Coolant and fine chips reach the nose of a boring spindle that turns at 4,000 rpm. This part closes the housing there and holds the outer rings of the front bearing pair. Distances z run forward from the front outer ring's face, in mm.

- Outer ring: 85 outside, with a flat face from 80 to 83 diameter. The seal inside it lies 0.5 behind that face and mustn't be pressed.
- The pair may be up to 0.4 narrower than its nominal 26, yet its outer rings must have no end play. The cut pushes endwise with up to 300 N.
- Housing: bore 85, face at z 7, six M6 threads on 124.
- A slinger turns with the spindle: 67 across up to z 13, 75 up to z 19, 95 up to z 25. Nothing may rub on it.
- Coolant that gets past the slinger's disc must drain.
- A turning fixture, 143 across, begins at z 29.5.
- We need 40 a year.

This cap has to clamp bearings of varying width and keep coolant out without rubbing. It is turned from C45 bar.

A spigot of fixed length would leave up to 0.4 mm of play over a narrow pair. I therefore grind its end at assembly to 0.02 mm more than the gauged depth, which is 7.02 mm for a nominal pair and 7.42 mm for the narrowest. Grinding can't lengthen a spigot, and one turned to 7.02 mm would leave 0.38 mm of play over the narrowest pair. The program therefore draws it as turned, 7.5 mm long, with 0.08 to 0.48 mm to grind off. Its end has a chamfer of 0.98 mm, of which at least 0.5 mm outlasts the grinding. The six screws then pull the flange home and nip the rings. Inside 79 mm diameter, the end is relieved by 1.48 mm as turned, and at least 1 mm is left after grinding to clear the seal.

The bore follows the slinger's steps with 0.3 mm of radial gap and 1 mm along the axis. A narrow pair lets the slinger sit 0.4 mm further back, and 0.6 mm still remains. Coolant that passes the outer steps collects in a gutter 82 mm in diameter and 4 mm wide, and leaves through a 3.5 mm hole beside the lowest screw. An O-ring in the spigot seals the joint with the housing.

CAD program (CadQuery, mm):

```python
"""Front cap, as turned. z = 0 on the outer ring of a nominal pair, once the spigot's end is ground."""

import cadquery as cq

EDGE = 0.5  # broken edge
LEAD = 1  # lead-in
SLIP = 0.04  # play of spigots and sliding fits, off the shaft
MAZE = 0.6  # labyrinth gap, on the diameter
MAZE_END = 1  # and along the axis, where a narrow pair of bearings takes up to 0.4 of it
CLEAR = {4: 4.5, 5: 5.5, 6: 6.6, 8: 9, 10: 11, 12: 13.5}
COUNTERBORE = {4: 8, 5: 9.5, 6: 11, 8: 14}
CAP_SCREW = (6, 16)
FRONT_BEARING = (60, 85, 13, 1, 7.9, 23)  # 71912: bore, outside, width, corner, ball, balls
FRONT_OD = FRONT_BEARING[1]
FRONT_ABUT_D = 79  # shoulders on the front outer rings
CAP_SCREWS, CAP_GRIP = 6, 6.5
FRONT_CAP_D, FRONT_CAP_T, FRONT_CAP_SPIGOT, FRONT_CAP_CIRCLE = 138, 14, 7, 124
CAP_NIP = 0.02  # the front cap's spigot is ground at assembly, so much longer than the depth gauged over its pair: at 4 N m the screws seat the flange, with about 7 kN on the outer rings
SPIGOT_TURNED = 7.5  # its length before grinding: the narrowest pair needs 7.42
FRONT_SLINGER = ((67, 13), (75, 19), (95, 25))  # labyrinth steps: diameter, end
GUTTER_D = 82
GUTTER_W = 4
DRAIN_D = 3.5
DRAIN_ANGLE = 285
GUTTER_Z = FRONT_SLINGER[0][1] - MAZE_END
CAP_ORING = (81, 2)
GLAND_DEEP = {5.3: 4.55, 2.65: 2.1, 2: 1.6, 1.8: 1.4, 1.5: 1.15}
GLAND_WIDE = {5.3: 6.2, 2.65: 3.6, 2: 2.8, 1.8: 2.5, 1.5: 2}


def groove(d, z, width, root):
    """Corners of a groove in the diameter d, in rising z."""
    return (d, z - width / 2), (root, z - width / 2), (root, z + width / 2), (d, z + width / 2)


def oring_groove(d, z, ring):
    return groove(d, z, GLAND_WIDE[ring[1]], d - 2 * GLAND_DEEP[ring[1]])


DRAIN_L = (FRONT_CAP_D - GUTTER_D) / 2 + LEAD

(hub, _), (step, step_end), (disc, _) = FRONT_SLINGER
seat, face = FRONT_CAP_SPIGOT + CAP_NIP, FRONT_CAP_SPIGOT + FRONT_CAP_T
spigot = FRONT_OD - SLIP
end = seat - SPIGOT_TURNED  # below z = 0 by what is ground off for a nominal pair

# half the turned section, as (diameter, z)
section = [
    (FRONT_ABUT_D, end), (spigot - 2 * (EDGE - end), end), (spigot, EDGE),  # the chamfer outlasts the grinding
    *oring_groove(spigot, FRONT_CAP_SPIGOT / 2, CAP_ORING), (spigot, seat),
    (FRONT_CAP_D - 2 * EDGE, seat), (FRONT_CAP_D, seat + EDGE),
    (FRONT_CAP_D, face - EDGE), (FRONT_CAP_D - 2 * EDGE, face),
    (disc + MAZE, face), (disc + MAZE, step_end - MAZE_END),
    (step + MAZE, step_end - MAZE_END), (step + MAZE, GUTTER_Z + GUTTER_W),
    (GUTTER_D, GUTTER_Z + GUTTER_W), (GUTTER_D, GUTTER_Z),
    (hub + MAZE, GUTTER_Z), (hub + MAZE, LEAD), (FRONT_ABUT_D, LEAD),
]
cap = (
    cq.Workplane("XZ")
    .polyline([(d / 2, z) for d, z in section])
    .close()
    .revolve(360, (0, 0, 0), (0, 1, 0))
)

# cap screws, heads sunk in the outer face
cap = (
    cap.faces(">Z")
    .workplane(origin=(0, 0, 0))
    .polarArray(FRONT_CAP_CIRCLE / 2, 90, 360, CAP_SCREWS)
    .cboreHole(CLEAR[CAP_SCREW[0]], COUNTERBORE[CAP_SCREW[0]], FRONT_CAP_T - CAP_GRIP)
)

# drain, from the rim into the gutter
drain = (
    cq.Workplane("YZ", origin=(FRONT_CAP_D / 2, 0, GUTTER_Z + GUTTER_W / 2))
    .circle(DRAIN_D / 2)
    .extrude(-DRAIN_L)
    .rotate((0, 0, 0), (0, 0, 1), DRAIN_ANGLE)
)

result = cap.cut(drain)
```
